A robot's shoulder turns in a metal U bracket, and this piece dresses the bracket's rear half; a front piece meets it at the middle plane. Measure from the arm's roll axis, x toward the body, and from that plane. The bracket's leg is 20 mm wide with its outer face at 20 mm, and has 2.5 mm holes at (16, ±4.5). Four screw heads, 1.6 mm high, stand on it on a 14 mm circle and must stay reachable for service. The bracket's back lies against a disc at x = 24. Between the covers the arm turns through 160 degrees; near the axis it is 15.7 mm in radius and its face lies at 17.8 mm. Its sides run straight from there to a radius of 18 mm, centred 63 mm along the arm, and at one end of its travel it hangs square to x. The front piece has holes for 2 mm thread-forming screws at (20.2, ±14). Pupils grip the shoulder, but joint torque stays in the metal. Yearly need: 40,000.

Hands pull at this cover, so it should hold on the bracket itself. Two pegs of 2.44 mm enter the bracket's holes, and pads round them touch the leg while the seam is still 0.2 mm open. The two screws then clamp the bracket between the halves, with no rattle.

The screws run in two solid posts beside the bracket. The posts start at x = 16.9, 1.2 mm outside the arm at the height of its axis, and the cover ends at 23.8, short of the disc. Their heads sink in 4.3 mm bores onto a 2 mm floor.

The hanging arm sets where the posts start. It widens on its way down, and at a post's end, 18 mm from the axis, it reaches x = 16.37. Posts from x = 16.4 would clear it by 0.7 mm at the height of its axis, but by only 0.03 mm there: less than the mouldings vary, so the arm could rub. Starting at 16.9 gives 0.5 mm of room and leaves 1.2 mm of wall beside the head bores. The front piece's posts stand beside the same arm, so I ask its designer to start them at x = 16.9 too.

The cheek is flat, with its face at 25 mm, a 2 mm wall and a round pad raised 0.7 mm on the outside. The screw heads clear it by 1.4 mm. Four 4 mm holes let a driver reach them with the cover on. It is moulded in ABS; every hole runs along the pull, so no slide is needed.

The part in CadQuery (millimetres):

```python
"""Yoke rear cover."""

import math
import cadquery as cq

HORN_FACE = 18.5
HORN_HOLES = [(7 * math.cos(a), 7 * math.sin(a)) for a in map(math.radians, (45, 135, 225, 315))]
SHEET = 1.5
U_WIDTH = 20
CLEAR_M2 = 2.2
U_LEG = HORN_FACE + SHEET
PEG_X, PEG_Y, PEG_HOLE = 16, 4.5, 2.5  # in a U bracket's legs, for a cover or a lead clip
PEG_HOLES = [(PEG_X, -PEG_Y), (PEG_X, PEG_Y)]
WALL, DRAFT, PIN_DRAFT = 2, 1, 0.6
CHEEK, CHEEK_RIM = 25, 19.2
TUBE_D = 6.4
HEAD_BORE = 4.3
TUBE_FLOOR = 2
HORN_ACCESS = 4
YOKE = [(0, 0, 20.3), (12.5, -23, -5), (20.8, -15, 3), (20.8, 15, 3), (12.5, 23, -5)]
YOKE_SCREWS = [(20.2, -14), (20.2, 14)]
CLAMP_GAP = 0.2


def tan(degrees):
    return math.tan(math.radians(degrees))


def belt(circles, z=0.0, inset=0.0):
    """The outline of a belt that runs round the circles, at height z."""
    rings = [(cq.Vector(x, y), r - inset) for x, y, r in circles]
    pairs = list(zip(rings, rings[1:] + rings[:1]))
    normals = [math.atan2((b - a).y, (b - a).x) - math.acos((p - q) / (b - a).Length) for (a, p), (b, q) in pairs]
    arcs = []
    for k, (a, p) in enumerate(rings):
        came, leaves = normals[k - 1], normals[k]
        turn = (leaves - came) % math.tau - (math.tau if p < 0 else 0)
        arcs.append([a + cq.Vector(math.cos(t), math.sin(t)) * p for t in (came, came + turn / 2, leaves)])
    last = arcs[-1][2]
    outline = cq.Workplane("XY", origin=(0, 0, z)).moveTo(last.x, last.y)
    for start, middle, end in arcs:
        outline = outline.lineTo(start.x, start.y).threePointArc(middle, end)
    return outline.close()


def oblong(width, height, radius, x=0.0, y=0.0):
    """The four corner circles of a rounded rectangle."""
    return [(x + i * (width / 2 - radius), y + j * (height / 2 - radius), radius) for i, j in ((-1, -1), (1, -1), (1, 1), (-1, 1))]


def prism(circles, z0, z1, taper=0.0, inset=0.0):
    """The belt's face drawn out from z0 to z1; it narrows on its way by the taper."""
    return belt(circles, z0, inset).extrude(z1 - z0, taper=taper)


def pins(spots, d, z0, z1, draft=PIN_DRAFT):
    """Posts or bores of diameter d at z0, which widen toward z1."""
    length, base, way = abs(z1 - z0), cq.Vector(0, 0, z0), cq.Vector(0, 0, math.copysign(1, z1 - z0))
    if draft:
        post = cq.Solid.makeCone(d / 2, d / 2 + length * tan(draft), length, base, way)
    else:
        post = cq.Solid.makeCylinder(d / 2, length, base, way)
    return cq.Workplane("XY").pushPoints(spots).eachpoint(lambda loc: post.moved(loc))


def bosses(spots, d, z0, within, top=70):
    """Posts from z0 up into the wall of a shell."""
    return within.intersect(pins(spots, d, z0, top))


YOKE_WALL_X = 16.9  # inner face of the two posts beside the bracket: 0.5 clear of the hanging arm, which widens to 16.37 at their ends


def yoke_body(inset=0.0):
    """A drafted body with rounded edges, under a flat top. With an inset: the room inside, which runs past the parting."""
    base = -1 if inset else 0
    body = prism(YOKE, base, CHEEK - inset, DRAFT, inset + base * tan(DRAFT))
    return body.faces(">Z").edges().fillet(max(2 - inset, 0.6))


within = yoke_body(WALL / 2)
room = yoke_body(WALL).intersect(prism(oblong(60, 60, 2, YOKE_WALL_X - 30.6), -1, CHEEK, DRAFT))

# Room for the arm, and the mouth for the bracket.
arm_gap = prism(oblong(60, 60, 2, YOKE_WALL_X - 30), 0, CHEEK_RIM, DRAFT)
mouth = prism(oblong(30, U_WIDTH + 1.4, 1, 27), -1, CHEEK - WALL, DRAFT)

cover = (
    yoke_body()
    .cut(room)
    .cut(arm_gap)
    .cut(mouth)
    .union(pins([(0, 0)], 35, CHEEK - 0.5, CHEEK + 0.7, -35))
)

# Pads that bear on a U bracket's leg and pegs that stand in its holes.
pad = U_LEG - CLAMP_GAP / 2
cover = (
    cover.union(bosses(PEG_HOLES, PEG_HOLE + 1, pad, within))
    .union(pins(PEG_HOLES, PEG_HOLE - 0.06, pad, pad - 0.8, 0))
    .union(pins(PEG_HOLES, PEG_HOLE - 0.06, pad - 0.8, pad - 1.3, -30))
)

cover = cover.cut(pins(HORN_HOLES, HORN_ACCESS, U_LEG, CHEEK + 1))

# Tubes that take a screw's head down from outside to their floor.
cover = (
    cover.union(bosses(YOKE_SCREWS, TUBE_D, 0, within))
    .cut(pins(YOKE_SCREWS, HEAD_BORE, TUBE_FLOOR, 70))
    .cut(pins(YOKE_SCREWS, CLEAR_M2, -1, 70, 0))
)

result = cover
```
